Before a transformer's core and coils are cast in epoxy, something has to carry their roughly 11 kg on four brass inserts in the mould, and afterwards keep the core earthed through those inserts. Taking the middle of the core's flat underside as datum, the core is 55 mm wide with a 1.5 mm cushion on its sides, and the inserts stand at ±47 mm across and ±42 mm lengthwise, each with a 14 mm shoulder 9 mm above the datum and a tail 8 mm across and 3 mm high for soldering. A 16 mm steel band runs lengthwise round the core and this part, and an 8 mm copper earth strip lies lengthwise against the core 22 mm to one side, ending 48 mm from the middle, where it is soldered to this part; the resin shrinks as it cools, and 3,000 are needed a year.

The core's underside lies 9 mm lower than the insert shoulders, so the holder is a seat with four arms that step up. It is laser-cut from 1.5 mm S235 as an H and bent, then tinned so that solder takes.

The seat is 30 mm wide and 104 mm long. That gives the 16 mm band a full bed and leaves bare core beside it for the earth strip, which then passes under one of the 20 mm wide arms. The arms rise 10.5 mm at 34 mm from the middle, clear of the cushion at 29 mm.

Each arm carries about 27 N. From the core's edge to the insert is 19.5 mm, so the bending stress is 27 x 19.5 / (20 x 1.5² / 6) = 70 MPa, well under the 235 MPa yield.

Holes of 9 mm leave 0.5 mm round the tails for solder. The outline's corners have 5 mm radii, because a sharp one could start a crack in the shrinking resin.

The model, in build123d:

```python
"""Core holder. The origin is the middle of the seat's underside, 1.5 mm below the core's underside; x runs across, y lengthwise and z up.

CORE_Z and SEAT_Z alone are heights above the underside of the transformer's base plate.
"""

from collections import namedtuple
from build123d import *

PLATE_T = 5
BASE_X = 47
BASE_Y = 42
BUILD = 40
WINDOW_H = 60
CORE_Z = 84
SEAT_Z = CORE_Z - WINDOW_H / 2 - BUILD
Insert = namedtuple("Insert", "d length thread pitch tapped drill drilled neck tail", defaults=(None, None))
BASE_INSERT = Insert(14, 18, 6, 1, 13, 5, 14.5, tail=(8, 3))
HOLDER_T, HOLDER_R, SEAT_W, ARM_W, ARM_R, ARM_STEP_X, ARM_HOLE = 1.5, 1.5, 30, 20, 5, 34, BASE_INSERT.tail[0] + 1
HOLDER_L, HOLDER_W = 2 * BASE_Y + ARM_W, 2 * BASE_X + ARM_W
ARM_RISE = PLATE_T + BASE_INSERT.length - (SEAT_Z - HOLDER_T)
SIDES = (-1, 1)
BASE_POINTS = [(i * BASE_X, j * BASE_Y) for i in SIDES for j in SIDES]

with BuildPart() as holder:
    with BuildSketch(Plane.XZ):
        with BuildLine():
            arm = [(ARM_STEP_X, HOLDER_T / 2), (ARM_STEP_X, ARM_RISE + HOLDER_T / 2), (HOLDER_W / 2, ARM_RISE + HOLDER_T / 2)]
            FilletPolyline(*[(-x, z) for x, z in reversed(arm)], *arm, radius=HOLDER_R + HOLDER_T / 2)
        trace(line_width=HOLDER_T)
    extrude(amount=HOLDER_L / 2, both=True)
    with BuildSketch() as plan:
        Rectangle(HOLDER_W, HOLDER_L)
        with GridLocations(HOLDER_W, 0, 2, 1):
            Rectangle(HOLDER_W - SEAT_W, HOLDER_L - 2 * ARM_W, mode=Mode.SUBTRACT)
        fillet(plan.vertices(), ARM_R)  # a sharp corner would start a crack in the resin
        with Locations(BASE_POINTS):
            Circle(ARM_HOLE / 2, mode=Mode.SUBTRACT)
    extrude(amount=ARM_RISE + HOLDER_T, mode=Mode.INTERSECT)

result = holder.part
```
